- Closes the right side of an equipment cabinet and carries its main switch, fan and air regulator. One per cabinet, 40 a year.
- Datum: middle of the outer face; x toward the hinges, z up.
- Opening in the frame: 620 x 550 mm.
- Two hinges with their axis at x 310; M6 screws at x 290, z ±180 and ±214.
- Snap-in pull: cut-out 34 x 94 mm at x -267, z 0. A 40 N magnet grips the back of the sheet between this cut-out and the free edge, at x -304 to -292, z ±14.
- Main switch: face 71 x 82 mm at (-154, 156), M3 screws 48 mm above and below.
- Fan: 92 mm frame at (107, 160), M4 on an 82.5 mm square.
- A regulator pocket, 234 x 212 mm outside, is welded on behind at (0, -45), as are tapped studs.
- Loaded door about 6 kg; hands reach into the pocket.

Welded pocket and studs, and a magnet that must grip the sheet itself, decide for steel. I take 1.5 mm DC01, laser-cut, folded and powder-coated.

The pan is 616 x 546 mm, which leaves 2 mm all round. Its four edges are folded in by 12 mm, because a flat sheet of this size with so many openings would flap. Six kilograms with their middle 310 mm from the hinges' axis pull with 59 N x 310 / 394, about 46 N, at each hinge. The 8.7 mm holes take M6 clinch nuts, since 1.5 mm is too thin for a thread.

The pocket's window is 231 x 209 mm, the pocket's inside size, so the door's sheet covers the ends of its walls. The edges of this window and the switch's are broken by 0.3 mm for the hands that reach there. The fan gets an 88 mm hole.

The model, in CadQuery:

```python
"""Side door."""

import math

import cadquery as cq

CLEARANCE = {3: 3.4, 4: 4.5, 5: 5.5, 6: 6.6, 8: 9}  # ISO 273 medium
EDGE_BREAK = 0.3  # on cut edges that a hand meets


def grid(us, vs):
    return [(u, v) for u in us for v in vs]


def pair(half, middle=0):
    return (middle - half, middle + half)


CLINCH = {3: (4.2, 6.3, 1.5), 4: (5.4, 7.9, 2), 5: (6.4, 8.7, 2), 6: (8.7, 11, 4)}  # shank, body, height
CABINET = 700  # square in plan
PROFILE = 40  # 40 x 40, slot 8
POST_LENGTH = 630
BAY, BAY_HEIGHT = CABINET - 2 * PROFILE, POST_LENGTH - 2 * PROFILE
SLOT = PROFILE / 2  # a slot's distance from the edge
PANEL_T = 1.5
DOOR_GAP = 2
DOOR_LEG = 12
DOOR_HEIGHT = BAY_HEIGHT - 2 * DOOR_GAP
HINGE_Z = pair(197)
HINGE_HOLES_Z = pair(17)
DOOR_HINGE_Z = [z + hole for z in HINGE_Z for hole in HINGE_HOLES_Z]
PULL_INSET, PULL_CUT = 41, (34, 94)
POCKET = (234, 212)
POCKET_Z = -45
BREAKER_AT = (-154, 156)
BREAKER_WINDOW = (72, 83)
BREAKER_SCREWS_Z = pair(48)
FAN_AT = (107, 160)
FAN_SIZE = 92
FAN_SCREWS = grid(pair(41.25), pair(41.25))  # 92 mm fan


def shifted(spots, by):
    return [(u + by[0], v + by[1]) for u, v in spots]


def window(size, at=(0, 0), radius=1):
    return cq.Workplane("XZ").center(*at).rect(*size).extrude(-PANEL_T).edges("|Y").fillet(radius)


def holes(diameter, spots):
    return cq.Workplane("XZ").pushPoints(spots).circle(diameter / 2).extrude(-PANEL_T)


def flange(plane, reach, length, t=PANEL_T, leg=DOOR_LEG):
    """A leg bent up square towards +y, inside radius t; its outside is at reach."""
    bend = reach - 2 * t
    s = math.sqrt(0.5)
    return (
        cq.Workplane(plane)
        .moveTo(bend, 0)
        .threePointArc((bend + 2 * t * s, 2 * t * (1 - s)), (reach, 2 * t))
        .lineTo(reach, leg)
        .lineTo(reach - t, leg)
        .lineTo(reach - t, 2 * t)
        .threePointArc((bend + t * s, 2 * t - t * s), (bend, t))
        .close()
        .extrude(length / 2, both=True)
    )


def door_pan(width, relief=0.5):
    """Hinged on its +x edge."""
    flat = (width - 4 * PANEL_T, DOOR_HEIGHT - 4 * PANEL_T)
    side = flange("XY", width / 2, flat[1] - 2 * relief)
    top = flange("ZY", DOOR_HEIGHT / 2, flat[0] - 2 * relief)
    return (
        cq.Workplane("XZ")
        .rect(*flat)
        .extrude(-PANEL_T)
        .union(side)
        .union(side.mirror("YZ"))
        .union(top)
        .union(top.mirror("XY"))
        .cut(holes(CLINCH[6][0], grid([width / 2 + DOOR_GAP - SLOT], DOOR_HINGE_Z)))
        .cut(window(PULL_CUT, (PULL_INSET - width / 2, 0)))
    )


edge_break = EDGE_BREAK

part = door_pan(BAY - 2 * DOOR_GAP)
for size, at in (([size - 2 * PANEL_T for size in POCKET], (0, POCKET_Z)), (BREAKER_WINDOW, BREAKER_AT)):
    (x0, x1), (z0, z1) = pair(size[0] / 2 + 1, at[0]), pair(size[1] / 2 + 1, at[1])
    part = (
        part.cut(window(size, at))
        .edges(cq.selectors.BoxSelector((x0, -0.1, z0), (x1, 0.1, z1)))
        .chamfer(edge_break)
    )

part = (
    part.cut(holes(CLEARANCE[3], shifted(grid([0], BREAKER_SCREWS_Z), BREAKER_AT)))
    .cut(holes(FAN_SIZE - 4, [FAN_AT]))
    .cut(holes(CLEARANCE[4], shifted(FAN_SCREWS, FAN_AT)))
)

result = part
```
